On a wrist exerciser, the patient's grip must slide to suit the hand and turn to three settings 90° apart, under one clamp knob. Design the rod that does this, 250 a year.

At its rear shoulder it carries a 4 mm thick yoke, whose hole is 10.2 mm round and 8.4 mm across flats, held by an M6 x 12 flanged screw. The rod runs in a boss with a 14 H7 bore, 31 mm long, whose near face may stand from 0 to 54 mm ahead of the shoulder. The knob's M6 stud presses radially 19 mm inside that face. An M8 x 12 screw with a 17.8 mm flange goes in the front end as a stop.

The hand pulls sideways with up to 155 N, 81 mm behind the shoulder. Patients touch the rod, and it is wiped daily.

With the boss 54 mm ahead, the hand's pull acts 135 mm from it: 155 x 0.135 = 21 N m. I choose stainless 303 bar, turned, then ground to 13.94 mm for a free slide in the 14 mm bore. Between two opposite flats it is 12.8 mm thick; even a round bar of that size would see only 102 MPa.

The length is 85 mm: 54 of travel plus the 31 mm boss, so the end screw meets the boss just as travel runs out. Three milled flats, 0.57 mm deep, set the grip's angle and keep the stud from marking the sliding surface. They run from 14 to 78 mm, 5 mm past the stud's axis at both ends of travel.

At the rear, a tenon 8.2 mm across flats keys the yoke. It is 3.5 mm long, shorter than the yoke is thick, so the M6 screw clamps the yoke and not the tenon. A small relief lets the yoke sit flat on the shoulder.

CAD program (FreeCAD, mm):

```python
"""Spindle. Along z from the shoulder on which the yoke seats; three flats set the grip upright for either hand, or level."""

from math import hypot

import FreeCAD as App
import Part
from FreeCAD import Vector

TENON_D = 10
TENON_FLATS = 8.2
TENON_H = 3.5
BOSS_X = 267
BOSS_L = 31
GRIP_KNOB_X = 286
SPINDLE_D, SPINDLE_L, SPINDLE_FLAT = 13.94, 85, 6.4
PITCH = {2: 0.4, 3: 0.5, 4: 0.7, 5: 0.8, 6: 1, 8: 1.25}


def chamfered(outline):
    """A turned outline as (diameter, z) corners; a third number breaks that corner at 45 degrees."""
    corners = []
    for k, (d, z, *edge) in enumerate(outline):
        if not edge:
            corners.append((d, z))
        for other in (outline[k - 1], outline[(k + 1) % len(outline)]) if edge else ():
            share = edge[0] / hypot((other[0] - d) / 2, other[1] - z)
            corners.append((d + (other[0] - d) * share, z + (other[1] - z) * share))
    return corners


def turned(outline):
    points = [Vector(d / 2, 0, z) for d, z in chamfered(outline)]
    section = Part.Face(Part.makePolygon(points + points[:1]))
    return section.revolve(Vector(0, 0, 0), Vector(0, 0, 1), 360)


def tap_drill_depth(d, depth):
    return depth + 3 * PITCH[d]


def tapped_hole(d, depth):
    """What drill and tap take out below z = 0: the thread at its major diameter, the core hole, the drill's point."""
    core, drilled = d - PITCH[d], tap_drill_depth(d, depth)
    return turned([(0, 0), (d, 0), (d, -depth), (core, -depth), (core, -drilled), (0, -drilled - 0.18 * core)])


BOSS_NUT_Z = GRIP_KNOB_X - BOSS_X
TENON_RELIEF_D, TENON_RELIEF = TENON_D - 0.6, (-0.8, 0)
SPINDLE_OUTLINE = [(0, -TENON_H), (TENON_D, -TENON_H, 0.3), (TENON_D, TENON_RELIEF[0]), *((TENON_RELIEF_D, z) for z in TENON_RELIEF),
                   (SPINDLE_D, 0, 0.2), (SPINDLE_D, SPINDLE_L, 0.5), (0, SPINDLE_L)]
SPINDLE_FLATS = (BOSS_NUT_Z - 5, SPINDLE_L - BOSS_L + BOSS_NUT_Z + 5)  # from, to: wherever the knob can bear
END_THREAD = 14

spindle = turned(SPINDLE_OUTLINE)

for side in (-1, 1):
    corner = Vector(-TENON_D, side * TENON_FLATS - TENON_FLATS / 2, -TENON_H)
    spindle = spindle.cut(Part.makeBox(2 * TENON_D, TENON_FLATS, TENON_H, corner))

flat = Part.makeBox(2, SPINDLE_D, SPINDLE_FLATS[1] - SPINDLE_FLATS[0],
                    Vector(SPINDLE_FLAT, -SPINDLE_D / 2, SPINDLE_FLATS[0]))
for angle in (180, 270, 360):
    spindle = spindle.cut(flat.rotated(Vector(0, 0, 0), Vector(0, 0, 1), angle))

top_hole = tapped_hole(8, END_THREAD).translated(Vector(0, 0, SPINDLE_L))
tenon_hole = tapped_hole(6, END_THREAD).rotated(Vector(0, 0, 0), Vector(1, 0, 0), 180).translated(Vector(0, 0, -TENON_H))
spindle = spindle.cut(top_hole).cut(tenon_hole)

result = spindle.removeSplitter()
Part.show(result)
```
